A drone's arm folds at its root. This part sits on the inner end of the arm's carbon tube and forms the moving half of the hinge; 16,000 a year.

Datum: the tube's axis is x, and the body's socket ends at x = 0.
- Tube: 25 mm outside, 23 inside, bonded in, starting at x = 34. A 2 mm dowel at 11.5 mm from the axis must set its angle.
- Hinge pin: 5 mm, at x = 12, y = 17.5, parallel to z, with a friction sleeve of 6 mm outside diameter round it.
- Fixed fork: a slot 14 mm wide round the pin, and a ring-shaped face at x = 30, 23 to 28 mm in diameter, against which the arm is pressed when open.
- A nut with a 28.5 mm bore slides over the part and pushes on its outer end at x = 55.
- Cables pass along the axis and need 12 mm.

The rotor lifts up to 44 N at x = 330. Outdoor use.

At 16,000 a year a die casting in A380 pays, with machining only where the fit matters. The barrel is 28 mm across, which fits the nut's bore and covers the fork's face. The tube sits 21 mm deep in a 25.2 mm bore, which leaves 0.1 mm all round for epoxy and a 1.4 mm wall. At the bottom of that seat the moment is 44 N x 0.296 m = 13 N m, or 13,000 / 741 mm³ = 18 MPa.

A tongue 13.8 mm thick runs from the barrel to the eye. It fills the fork's slot with 0.1 mm a side, so it stops the arm from twisting. It begins 6.5 mm from the axis and leaves the 12 mm cable way open. Draft narrows the way itself by 0.14 mm from the butt face to the tube's seat, so a core of 12 mm would leave only 11.86 mm there. The core is therefore 12.2 mm at the butt face, which leaves 12.06 mm at the seat.

The eye is reamed to 6 mm for the friction sleeve. The dowel's hole is reamed to 1.98 mm through the wall between butt face and tube, so the dowel is a press fit and reaches into the tube's end. A chamfer on the outer end leads the nut on.

The model, in CadQuery:

```python
"""Knuckle."""

import math
import cadquery as cq

DRAFT = 1.0
TUBE_D = 25
TUBE_BORE = 23
TUBE_START = 34
KEY_AT = (-TUBE_BORE / 2, 0)
KEY_SEAT = 1.98
PIN_AT = (12, 17.5)
EAR_R = 4.8
SLOT = 14
EYE_BORE = 6
BUTT_X, KNUCKLE_D, KNUCKLE_BORE, KNUCKLE_END, TONGUE_IN = 30, 28, 12.2, 55, 6.5  # the bore's draft leaves the cables 12.06 at the tube's seat


def slope(length, angle=DRAFT):
    return length * math.tan(math.radians(angle))


def knuckle_tongue():
    """The tongue and its eye, drafted both ways from the middle plane."""
    x, y = PIN_AT
    tongue = [(BUTT_X + 1, TONGUE_IN), (BUTT_X + 1, 12.2), (20.5, 12.2), (x + 2.5, y + 2.5), (x - 2.5, y - 2.5), (x + 4, TONGUE_IN)]
    profile = (
        cq.Sketch()
        .polygon([*tongue, tongue[0]])
        .vertices(cq.NearestToPointSelector((20.5, 12.2, 0)))
        .fillet(2)
        .reset()
        .vertices(cq.NearestToPointSelector((x + 4, TONGUE_IN, 0)))
        .fillet(6)
        .reset()
    )
    eye = cq.Workplane("XY").center(x, y).circle(EAR_R - 0.2).extrude(SLOT / 2 - 0.1, taper=DRAFT)
    half = cq.Workplane("XY").placeSketch(profile).extrude(SLOT / 2 - 0.1, taper=DRAFT).union(eye)
    return half.union(half.mirror("XY"))


bore = TUBE_D / 2 + 0.1

# the socket's profile, as (place along the axis, radius) points
socket = [
    (BUTT_X, KNUCKLE_BORE / 2),
    (BUTT_X, KNUCKLE_D / 2),
    (KNUCKLE_END - 1.2, KNUCKLE_D / 2),
    (KNUCKLE_END, KNUCKLE_D / 2 - 0.4),
    (KNUCKLE_END, bore + 0.3),
    (KNUCKLE_END - 0.3, bore),
    (TUBE_START, bore),
    (TUBE_START, KNUCKLE_BORE / 2 - slope(TUBE_START - BUTT_X)),
]

pin_hole = cq.Workplane("XY", origin=(0, 0, -10)).center(*PIN_AT).circle(EYE_BORE / 2).extrude(20)
key_hole = cq.Workplane("YZ", origin=(BUTT_X, 0, 0)).center(*KEY_AT).circle(KEY_SEAT / 2).extrude(TUBE_START - BUTT_X)

knuckle = (
    cq.Workplane("XY")
    .polyline(socket)
    .close()
    .revolve(360, (0, 0, 0), (1, 0, 0))
    .union(knuckle_tongue())
    .cut(pin_hole)
    .cut(key_hole)
)

result = knuckle
```
